Each slot of a 220 V class motor stator needs insulation between the copper and the steel.

- The core is 75 long. In the slot's cross-section, with x from the shaft axis along the slot's centre line, the corners are (38.3, ±1.8), (39.16, ±5.32), (52.87, ±8.99) and (53.78, ±5.61). All but the first pair are rounded to 0.75.
- The mouth is the 3.6 gap between the first pair. A winding needle 2.8 wide runs through it after the liner is in.
- Wire to bare core: at least 3 mm of creepage at both ends.
- Two coils of 1.5 mm wire share the slot, and need all the room they can get.
- It goes in from the core's end, and is later fixed by varnish.
- Twelve a motor, 240,000 a year.

A seam inside the slot would be a path from wire to steel, so one piece runs from lip to lip round the whole wall.

PET is drawn through a heated die to the slot's own outline, with the same 0.75 corners, and cut to length. It arrives in its final shape, and slides in without folding.

The thickness is 0.5 mm. At the slanted lips it takes about 0.1 mm from each side of the mouth, which leaves some 3.4 mm: 0.3 mm beside the needle on each side. A thicker wall would cost both needle room and copper.

The length is 75 + 2 x 3 = 81 mm, so 3 mm stands out at each end for the creepage.

The model, in CadQuery:

```python
"""Slot liner. One piece lines the slot from lip to lip, and stands out of the core at both ends."""

from math import cos, hypot, radians, sin
import cadquery as cq

CORE_L = 75
TEETH = 12
TOOTH_W, TOOTH_FROM, TOOTH_TO, SLOT_MOUTH, SLOT_BACK, SHOE_TIP, SLOT_R = 10, 39.2, 53.4, 3.6, 8.5, 38.3, 0.75  # the mouth passes a winding needle 2.8 wide
LINER_T = 0.5
LINER_OVERHANG = 3  # the creepage from wire to core, IEC 60664-1


def polar(radius, angle):
    return radius * cos(radians(angle)), radius * sin(radians(angle))


def turn(point, angle):
    x, y = polar(1, angle)
    return point[0] * x - point[1] * y, point[0] * y + point[1] * x


HALF_PITCH = 180 / TEETH


def slot_corners():
    """One slot, lying along +X, from one side of its mouth round to the other."""
    tooth = [(TOOTH_FROM, TOOTH_W / 2), (TOOTH_TO, TOOTH_W / 2), (TOOTH_TO, SLOT_BACK)]
    side = [(SHOE_TIP, -SLOT_MOUTH / 2), *[turn(corner, -HALF_PITCH) for corner in tooth]]
    return [*side, *[(x, -y) for x, y in reversed(side)]]


LINER_L = CORE_L + 2 * LINER_OVERHANG


def inset(corners, thickness):
    """The corners of an open path, moved to its left by the thickness."""
    normals = []
    for (x0, y0), (x1, y1) in zip(corners, corners[1:]):
        length = hypot(x1 - x0, y1 - y0)
        normals.append(((y0 - y1) / length, (x1 - x0) / length))
    moved = []
    for (x, y), n, m in zip(corners, [normals[0], *normals], [*normals, normals[-1]]):
        k = thickness / (1 + n[0] * m[0] + n[1] * m[1])
        moved.append((x + k * (n[0] + m[0]), y + k * (n[1] + m[1])))
    return moved


def rounded_prism(corners, radius):
    """A prism as long as the liner, with all its corners rounded but those at the mouth."""
    return (
        cq.Workplane("XY")
        .polyline(corners)
        .close()
        .extrude(LINER_L)
        .edges("|Z")
        .filter(lambda e: e.Center().x > SHOE_TIP + LINER_T)
        .fillet(radius)
    )


path = slot_corners()
thickness = LINER_T

# the bore runs out through the mouth, which leaves the lips square to the film
film = rounded_prism(path, SLOT_R)
bore = rounded_prism([path[0], *inset(path, thickness), path[-1]], SLOT_R - thickness)

result = film.cut(bore)
```
